- Lifts one corner of a racing quadcopter; turns anticlockwise seen from above.
- Two-inch class: 1.4 N of lift at 42,000 rpm, and up to 50,000 rpm in fast flight.
- Datum: flat top of the motor, on the axis; Z up.
- A 1.51 mm shaft stands 3.5 mm out of the motor and centres the propeller.
- Two M2 threads, 5 mm apart and 2 mm deep, take M2x7 screws.
- The motor is 14.2 mm across.
- Nothing else stands within 28 mm of the axis at blade height; the next propeller's axis is 61 mm away.
- Hits gates and grass; pilots change it often at the track.
- 4,000 a year.

It will be broken and replaced often, so it has to be one cheap, tough piece: moulded PC. The blades reach 26 mm from the axis, which leaves 2 mm to the nearest body and 9 mm to the next propeller. In so small a disc I use four blades to get enough area, with chords up to about 9 mm.

The blade angle falls from about 30° at 8 mm radius to 20° near the tip, as the speed rises outward. Thickness, measured upright, goes from 1.6 mm at the root to 1.1 mm over most of the outer half, with a round nose and a 0.3 mm trailing edge. At 50,000 rpm one blade of 0.18 g pulls with about 70 N on some 7 mm² of root, or 10 MPa, which PC carries well.

The hub is 10 mm across and 5 mm high, so that 7 mm screws use the 2 mm of thread. Its 1.5 mm bore is a push fit on the shaft, with a small lead-in. Hub and screw holes taper slightly for the mould. Two further 1.3 mm holes pass through the hub.

CAD program (build123d, mm):

```python
"""Anticlockwise propeller."""

from functools import cache
from build123d import *

ON = (Align.CENTER, Align.CENTER, Align.MIN)
M2_CLEAR = 2.2
HUB_D, HUB_H, HUB_BORE, PROP_SCREWS, BLADES = 10.0, 5.0, 1.5, 5.0, 4  # the bore is a push fit on the shaft, which centres it
HUB_TAPER, HUB_VENT = 0.06, 1.3
BLADE_EDGE, BLADE_CAMBER = 0.3, 0.04  # of the trailing edge; of the chord
AEROFOIL = [(0.02, 0.6), (0.1, 0.95), (0.32, 1.0), (0.7, 0.95), (0.92, 0.78)]  # share of the chord, share of the thickness
BLADE = [
    (4.0, 2.4, 4.4, -2.0, 0.6, 1.6),
    (8.0, 3.6, 4.5, -3.3, 0.5, 1.3),
    (12.0, 4.1, 4.5, -3.9, 0.5, 1.2),
    (16.0, 4.0, 4.3, -4.0, 0.6, 1.1),
    (19.5, 3.6, 3.9, -3.8, 0.8, 1.1),
    (22.5, 2.7, 3.4, -3.7, 1.1, 1.1),
    (24.6, 0.4, 2.7, -3.7, 1.3, 1.05),
    (25.8, -2.9, 1.7, -3.7, 1.4, 0.9),
]


def blade_point(row, share, thick=0.0):
    """A point of a section: share of the chord from the leading edge, thick above the mean line."""
    _, lead, lead_z, trail, trail_z, _ = row
    return lead + share * (trail - lead), lead_z + share * (trail_z - lead_z) + 4 * share * (1 - share) * BLADE_CAMBER * (lead - trail) + thick


def blade_section(row):
    """A round nose, and a thin trailing edge."""
    upper, lower = ([blade_point(row, 0), *(blade_point(row, share, way * part * row[5] / 2) for share, part in AEROFOIL), blade_point(row, 1, way * BLADE_EDGE / 2)] for way in (1, -1))
    with BuildSketch(Plane.YZ.offset(row[0])) as section:
        with BuildLine():
            Spline(*upper)
            Line(upper[-1], lower[-1])
            Spline(*reversed(lower))
        make_face()
    return section.sketch


@cache
def hub_holes():
    with BuildPart() as holes:
        Cylinder(HUB_BORE / 2, HUB_H, align=ON)
        Cone(HUB_BORE / 2 + 0.3, HUB_BORE / 2, 0.3, align=ON)
        for bearing, d in ((0, M2_CLEAR), (90, HUB_VENT)):
            with PolarLocations(PROP_SCREWS / 2, 2, bearing):
                Cone(d / 2 + HUB_TAPER, d / 2, HUB_H, align=ON)
    return holes.part


@cache
def make_anticlockwise_propeller():
    with BuildPart() as prop:
        Cone(HUB_D / 2, HUB_D / 2 - HUB_TAPER, HUB_H, align=ON)
        blade = loft([blade_section(row) for row in BLADE], mode=Mode.PRIVATE)
        with PolarLocations(0, BLADES):
            add(blade)
        add(hub_holes(), mode=Mode.SUBTRACT)
    return prop.part


result = make_anticlockwise_propeller()
```
